The visible side of a patrol robot's wheel, and at the same time the rim flange that holds the tyre in. Datum: the wheel's axis.
- Tyre: bead seat 406 mm, inflated to 1.5 bar. Its wall leans on this part's edge.
- Hub: 43 mm spigot, 2.8 long, and six M5 threads on 55, one of them in line with the valve. A cap is clamped on top by the same screws.
- Twelve M6 studs on a 387.6 mm circle come through from the inner side and take nuts.
- An angled valve, pointing outward, ends 178 mm from the axis, midway between two studs. A pump head must reach it.
- It comes off to change a tyre.
- Rain, grit and knocks from kerbs; white.
- Two per robot, 100 robots a year.

One flat disc can be both flange and wheel face. I take 3 mm 5052-H32, laser cut, which needs no tool at this volume and stands the weather under white powder coat.

At 428 mm across it rises 11 mm above the bead seat. A raw cut edge would wear the tyre's wall, so the rim is rounded to 2 mm on that side.

The centre hole is 43.3 mm, 0.3 over the hub's spigot, so the hub centres the disc. The studs pass through 6.6 mm holes and the hub screws through 5.5 mm ones, both loose enough to leave that fit in charge. At 3 mm the disc stands 0.2 proud of the spigot, and the cap can clamp it. A 25 mm hole at the valve lets a pump head in; a plug can close it.

One hazard stands. At 1.5 bar the air bears on the ring between the bead seat and the tyre's widest circle, 482 mm across: 0.15 x π/4 x (482² - 406²) is about 8 kN, and it pushes this disc outward. Whoever undoes the nuts on a full tyre can have the disc thrown at him, and a blank disc would not warn him. So the outer face says beside the valve hole, clear of the plug: "Let all air out before loosening the nuts". Even the small letters are over 5 mm high. They are engraved 0.5 mm deep before coating, so that grit doesn't soon wear them away, and filled with black paint after it, since white on white is easily missed.

The part in CadQuery (millimetres):

```python
"""Outer disc."""

from math import cos, radians, sin
import cadquery as cq

CLEAR = {3: 3.4, 4: 4.5, 5: 5.5, 6: 6.6, 8: 9}  # ISO 273 medium
BEAD_D = 406
DISC_D = 428
DISC_T = 3
FLANGE_R = 2
HUB_SPIGOT_D = 43
DISC_PLAY = 0.3
CAP_PCD = 55
HUB_SCREWS = 6
RIM_STUD_N = 12
RIM_SPACER = (6.4, 12)
BAND_PLAY = 0.4
RIM_STUD_PCD = BEAD_D - 2 * DISC_T - RIM_SPACER[1] - BAND_PLAY
VALVE_R = 178
VALVE_HOLE = 25
MARK = ("Let all air out", "before loosening", "the nuts")  # engraved before coating, filled with black paint after it
MARK_SIZE = 11  # makes the small letters over 5 high
MARK_R = 150  # first line, clear of the valve hole's plug
MARK_PITCH = 16
MARK_DEPTH = 0.5


def circle_of(pcd, count, start=0):
    return [(pcd / 2 * cos(radians(start + 360 * k / count)), pcd / 2 * sin(radians(start + 360 * k / count))) for k in range(count)]


CAP_SCREWS = circle_of(CAP_PCD, HUB_SCREWS)
RIM_STUDS = circle_of(RIM_STUD_PCD, RIM_STUD_N, 180 / RIM_STUD_N)

disc = (
    cq.Workplane("XY")
    .circle(DISC_D / 2)
    .extrude(DISC_T)
    .edges("<Z")
    .fillet(FLANGE_R)
    .pushPoints([(0, 0)])
    .circle((HUB_SPIGOT_D + DISC_PLAY) / 2)
    .cutThruAll()
    .pushPoints(CAP_SCREWS)
    .circle(CLEAR[5] / 2)
    .cutThruAll()
    .pushPoints(RIM_STUDS)
    .circle(CLEAR[6] / 2)
    .cutThruAll()
    .pushPoints([(VALVE_R, 0)])
    .circle(VALVE_HOLE / 2)
    .cutThruAll()
)

for k, line in enumerate(MARK):  # warning on the outer face, upright when the valve is at the top
    plane = cq.Plane(origin=(MARK_R - k * MARK_PITCH, 0, DISC_T), xDir=(0, -1, 0), normal=(0, 0, 1))
    disc = disc.cut(cq.Workplane(plane).text(line, MARK_SIZE, -MARK_DEPTH, combine=False, font="Arial"))

result = disc
```
